Two small servos drive the lift screws of a robot from below. I need the piece that holds both on the back of the column.

The datum is the column's rear face, on its centre line. The screw axes stand 27 mm behind that face and 52 mm to each side, and are vertical. Each servo has a 42 mm square face that points up, a 22 mm centring boss 2 mm high, and four M3 threads on a 31 mm square. The body hangs 125 mm below and weighs 0.9 kg. A coupling of 20 mm turns above it, starting 17 mm over the servo's face. The column, 180 mm wide, has two level holes for M6, 78 mm to each side and 6 mm above the servos' faces.

A servo gives 0.4 Nm, and 0.9 Nm at the lift's peak thrust of 1000 N, and its brake holds 0.5 Nm; the screws' thrust is taken elsewhere. The axes must stay parallel to the column. Ten a year.

The loads are slight: two servos of 0.9 kg and at most 0.9 Nm each. Alignment decides the shape. One plate for both servos lets both centring bores be cut in a single set-up, so I mill it from 6061-T6 plate.

It is 180 mm wide like the column and 50 mm deep, which covers the 42 mm servo faces. The long front edge lies flat on the column and keeps the plate from tipping forward or back. Two M6 threads run 12 mm into that edge. They also set the thickness: in 12 mm of plate, 3 mm remain above and below each thread. In the column's 6.6 mm holes the screws have 0.6 mm of play over their 156 mm, which could tilt the axes sideways by 0.2°. So the plate is set flush and square with the column's sides before they are tightened.

Two 22 mm bores centre the servos by their bosses. Four 3.4 mm holes around each take screws from above. The coupling starts 5 mm above the plate.

The model, in build123d:

```python
"""Motor shelf. The column's rear face is at y = 95, and y points to the rear; the servos' faces meet the underside at z = 0."""

from build123d import *

BEARING_PROUD = 0.2
UPRIGHT = (180, 40)
UPRIGHT_Y = 75
UPRIGHT_SCREW_X = 78
SCREW_X = 52
SCREW_Y = 122
SHELF_T = 12
SERVO_HOLES = 31
LIFT_BEARING = (12, 28, 8)
LIFT_CAP_HOLES = 30
METRIC = {2: (0.4, 2.4, 3.8), 2.5: (0.45, 2.9, 4.5), 3: (0.5, 3.4, 5.5), 4: (0.7, 4.5, 7), 5: (0.8, 5.5, 8.5), 6: (1, 6.6, 10), 8: (1.25, 9, 13), 10: (1.5, 11, 16)}
CUT = Mode.SUBTRACT


def barrel(d, start, end):
    way = Vector(end) - Vector(start)
    return Solid.make_cylinder(d / 2, way.length, Plane(start, z_dir=way))


def corners_of(width, depth, x=0, y=0):
    return [(x + i * width / 2, y + j * depth / 2) for i in (-1, 1) for j in (-1, 1)]


def face_at(z, way=1):
    """A level face that looks up or down."""
    return Plane((0, 0, z), x_dir=(1, 0, 0), z_dir=(0, 0, way))


def drill(face, spots, d, depth):
    add([barrel(d, face.from_local_coords((*p, 0)), face.from_local_coords((*p, -depth))) for p in spots], mode=CUT)


def tap(face, spots, m, depth, blind=True):
    drill(face, spots, m, depth)
    if blind:
        drill(face, spots, m - METRIC[m][0], depth + 2 * METRIC[m][0])


def clear(face, spots, m, depth):
    drill(face, spots, METRIC[m][1], depth)


SHELF_Y = UPRIGHT_Y + UPRIGHT[1] / 2
SCREW_SPOTS, BUFFER_SPOTS = [(SCREW_X, SCREW_Y), (-SCREW_X, SCREW_Y)], [(83, 134), (-83, 134)]


def shelf_face():
    with BuildSketch() as s:
        with Locations((0, SHELF_Y)):
            Rectangle(UPRIGHT[0], 50, align=(Align.CENTER, Align.MIN))
        fillet(s.vertices().group_by(Axis.Y)[-1], 5)
    return s.sketch


def lift_cap_spots(x=0, y=0):
    return corners_of(LIFT_CAP_HOLES, LIFT_CAP_HOLES, x, y)


for_motors = True

top = face_at(SHELF_T)
with BuildPart() as p:
    extrude(shelf_face(), SHELF_T)
    tap(Plane.XZ.offset(-SHELF_Y), [(s * UPRIGHT_SCREW_X, SHELF_T / 2) for s in (-1, 1)], 6, 12)
    if for_motors:
        drill(top, SCREW_SPOTS, 22, SHELF_T)  # NEMA 17 face
        clear(top, [spot for at in SCREW_SPOTS for spot in corners_of(SERVO_HOLES, SERVO_HOLES, *at)], 3, SHELF_T)
    else:
        drill(top, SCREW_SPOTS, LIFT_BEARING[1], LIFT_BEARING[2] - BEARING_PROUD)
        drill(top, SCREW_SPOTS, LIFT_BEARING[1] - 4, SHELF_T)
        tap(top, BUFFER_SPOTS + [spot for at in SCREW_SPOTS for spot in lift_cap_spots(*at)], 4, SHELF_T, blind=False)

result = p.part
```
